- One of seven equal gears in a straight row that carry drive from a crawler's rear axle to its front axle.
- The axle gears at the two ends are 315 mm apart and have 28 teeth, module 1.5, 20 degrees.
- It turns on a needle bearing, 8 x 12 x 8, with a drawn cup that needs a press fit; the fixed pin is 8 mm.
- Room: 8.3 mm between two flat aluminium walls, and a radius of 22 mm round the pin.
- Tooth load up to 443 N in either direction, at about 65 rpm, in grease.
- 840 a year.

The row fixes the tooth count: (315 - 42) / (7 x 1.5) = 26 teeth. The tip diameter is then 42 mm, which leaves 1 mm to the case all round.

The face is 7 mm wide. At 443 N the tooth root sees 443 / (7 x 1.5 x 0.35) = about 120 MPa. An idler's teeth are bent both ways in every turn and its flanks meet two neighbours, so it is hobbed from 16MnCr5 and case-hardened for wear.

The bearing is 1 mm wider than the gear. Centred, its cup stands out 0.5 mm on each side and lies 0.15 mm from each wall, so the smooth cup touches the aluminium before the teeth can.

Hardening moves the bore, so it is ground afterwards to 11.98 mm for the cup's press fit, with a 0.3 mm lead-in. The body stays a plain disc: at this size, lightening holes would cost more than they save.

The model, in FreeCAD:

```python
"""Idler gear."""

import FreeCAD as App
import Part
from FreeCAD import Vector
from math import acos, cos, pi, radians, sin, tan

SIDES = (1, -1)
PRESS_FIT = 0.02
MODULE = 1.5
IDLER_TEETH = 26
GEAR_WIDTH = 7
BACKLASH = 0.1
IDLER_BEARING = (8, 12, 8)


def teeth(module, count):
    """A 20 degree involute gear with a tooth on +x."""
    pitch_r, tip, root = module * count / 2, module * (count / 2 + 1), module * (count / 2 - 1.25)
    base, involute = pitch_r * cos(radians(20)), lambda a: tan(a) - a
    half = lambda r: (pi * module - BACKLASH) / (4 * pitch_r) + involute(radians(20)) - involute(acos(min(base / r, 1)))
    foot, toe = max(base, root + 0.3 * module), half(root) + 0.2 * module / root
    spot, edges = lambda r, a: Vector(r * cos(a), r * sin(a), 0), []
    for k in range(count):
        a = 2 * pi * k / count
        for way in SIDES:
            edges.append(Part.Arc(*(spot(r, a + way * half(r)) for r in (foot, (foot + tip) / 2, tip))).toShape())
            edges.append(Part.Arc(spot(foot, a + way * half(foot)), spot(root + 0.1 * module, a + way * (toe - 0.13 * module / root)), spot(root, a + way * toe)).toShape())
        edges.append(Part.Arc(*(spot(tip, a + way * half(tip)) for way in (-1, 0, 1))).toShape())
        edges.append(Part.Arc(*(spot(root, a + b) for b in (toe, pi / count, 2 * pi / count - toe))).toShape())
    return Part.Face(Part.Wire(Part.sortEdges(edges)[0]))


gear = teeth(MODULE, IDLER_TEETH).extrude(Vector(0, 0, GEAR_WIDTH))

bore_r = (IDLER_BEARING[1] - PRESS_FIT) / 2
lead = 0.3
gear = gear.cut(Part.makeCylinder(bore_r, GEAR_WIDTH))
gear = gear.cut(Part.makeCone(bore_r, bore_r + lead, lead, Vector(0, 0, GEAR_WIDTH - lead)))

result = gear
Part.show(result)
```
